Needed: the swinging member of a padlock hasp, 200,000 a year, for outdoor use. It closes over a wire loop on the door frame, and the padlock then traps it. Distances are from the hinge pin's axis, which stands upright 5.3 mm off the door.

1. The pin is 6.5 mm in diameter. The space between the fixed knuckles is 23.1 mm long and 6 mm deep from the axis.
2. When shut, it lies flat on a roof 6.9 mm off the door, centred at 86 mm.
3. The loop there is 6 mm wire, 30 mm wide parallel to the pin, and its top is 24.9 mm off the door. It is loose in its holes by 1.25 mm every way.
4. It covers 10 mm screw heads at 14.5 mm (15.5 mm either side of centre), 31.5 mm (on centre), and 64.5 and 107.5 mm (14 mm either side).
5. It folds back by half a turn against the door.
6. It carries 500 N along its length. It also carries 150 N outwards at the loop, while leaning on an edge 41 mm from the pin.

The outermost heads end 112.5 mm from the pin and 20.5 mm either side of centre, so a strap 115 mm long and 47 mm wide covers them. It is one pressing in 1.9 mm S355, zinc plated, made in a progressive die.

A 22.5 mm tongue is curled round a 6.8 mm bore. The curl's outside is 5.3 mm from the axis, but the outer face must lie only 3.5 mm from it to sit on the roof, so the neck is cranked by 16 degrees. The 500 N pull bends the curl to 500 × 4.35 / 13.5 = 161 MPa.

The slot is 33 × 11 mm. It clears the loop by 1.5 mm at each end and leaves 7 mm webs. Its width is set by the closing arc: the loop's crown reaches 90.6 mm from the pin, and the far flank is at 91.5 mm. That is with the loop centred: its looseness can carry the crown past the flank, to 91.8 mm by shift alone. The flank then meets the wire's round side and pushes the loop back.

Outwards, the strap yields at 355 MPa × 28.3 mm³ / 45 mm = 223 N, above the 150 N asked. Hollow notches take off the two free corners.

The part in CadQuery (millimetres):

```python
"""Strap. The pin's axis is at Y = 0 and the tip points to -Y; Z runs from the outer face towards the door."""

from math import cos, radians, sin
import cadquery as cq

T = 1.9
BEND_R = 3
CORNER_R = 1
RISE = 5
ROOF = RISE + T
PIN_D = 6.5
WIDTH = 47
NOTCH, NOTCH_R = 4.5, 3.4  # hollow corners at the free end
BORE = PIN_D + 0.3
KNUCKLE_R = BORE / 2 + T
CURL = 300  # degrees
TONGUE = 22.5  # width of the strap's knuckle
STRAP_L = 115  # from the pin; the tip reaches past the far screw seats
SLOT_AT, SLOT_L, SLOT_W = 86, 33, 11  # the staple is centred under the slot
CRANK = 16  # degrees
PIN_Z = ROOF + T - KNUCKLE_R  # the pin's axis, from the strap's outer face
NECK = ((KNUCKLE_R + BEND_R) * cos(radians(CRANK)) - BEND_R - PIN_Z) / sin(radians(CRANK))
CRANK_AT = (KNUCKLE_R + BEND_R) * sin(radians(CRANK)) + NECK * cos(radians(CRANK))
SHOULDER = 8.6  # from the pin to the strap's full width


def notch(length):
    """The hollow corner at the free end of a leaf."""
    x, y = WIDTH / 2 - NOTCH, NOTCH - length
    return [(x, -length), (x, y), (WIDTH / 2, y)]


def mirrored(side):
    return side + [(-x, y) for x, y in reversed(side)]


def crank_point(r, angle):
    """A point on the bend between the strap and its neck."""
    return (-CRANK_AT + r * cos(radians(angle)), -BEND_R + r * sin(radians(angle)))


def knuckle_point(r, angle):
    """A point on the curl around the pin."""
    return (r * cos(radians(angle)), PIN_Z + r * sin(radians(angle)))


side = notch(STRAP_L) + [
    (WIDTH / 2, -SHOULDER),
    (TONGUE / 2, -SHOULDER),
    (TONGUE / 2, -CRANK_AT),
]
notch_x, notch_y = side[1]

leaf = (
    cq.Workplane("XY")
    .polyline(mirrored(side))
    .close()
    .extrude(T)
    # tip, sides and shoulders
    .edges("|Z")
    .edges("<Y or <X or >X or >>Y[-2]")
    .fillet(CORNER_R)
    # hollow corners
    .edges("|Z")
    .edges(
        cq.selectors.BoxSelector(
            (-notch_x - 1, notch_y - 1, -1), (notch_x + 1, notch_y + 1, T + 1)
        )
    )
    .fillet(NOTCH_R)
)
slot = cq.Workplane("XY").center(0, -SLOT_AT).slot2D(SLOT_L, SLOT_W).extrude(T)

start = -90 - CRANK
middle, end = start + CURL / 2, start + CURL
knuckle = (
    cq.Workplane("YZ")
    .moveTo(-CRANK_AT, 0)
    .threePointArc(crank_point(BEND_R, 90 - CRANK / 2), crank_point(BEND_R, 90 - CRANK))
    .lineTo(*knuckle_point(KNUCKLE_R, start))
    .threePointArc(knuckle_point(KNUCKLE_R, middle), knuckle_point(KNUCKLE_R, end))
    .lineTo(*knuckle_point(BORE / 2, end))
    .threePointArc(knuckle_point(BORE / 2, middle), knuckle_point(BORE / 2, start))
    .lineTo(*crank_point(BEND_R + T, 90 - CRANK))
    .threePointArc(crank_point(BEND_R + T, 90 - CRANK / 2), (-CRANK_AT, T))
    .close()
    .extrude(TONGUE / 2, both=True)
)

result = leaf.cut(slot).union(knuckle)
```
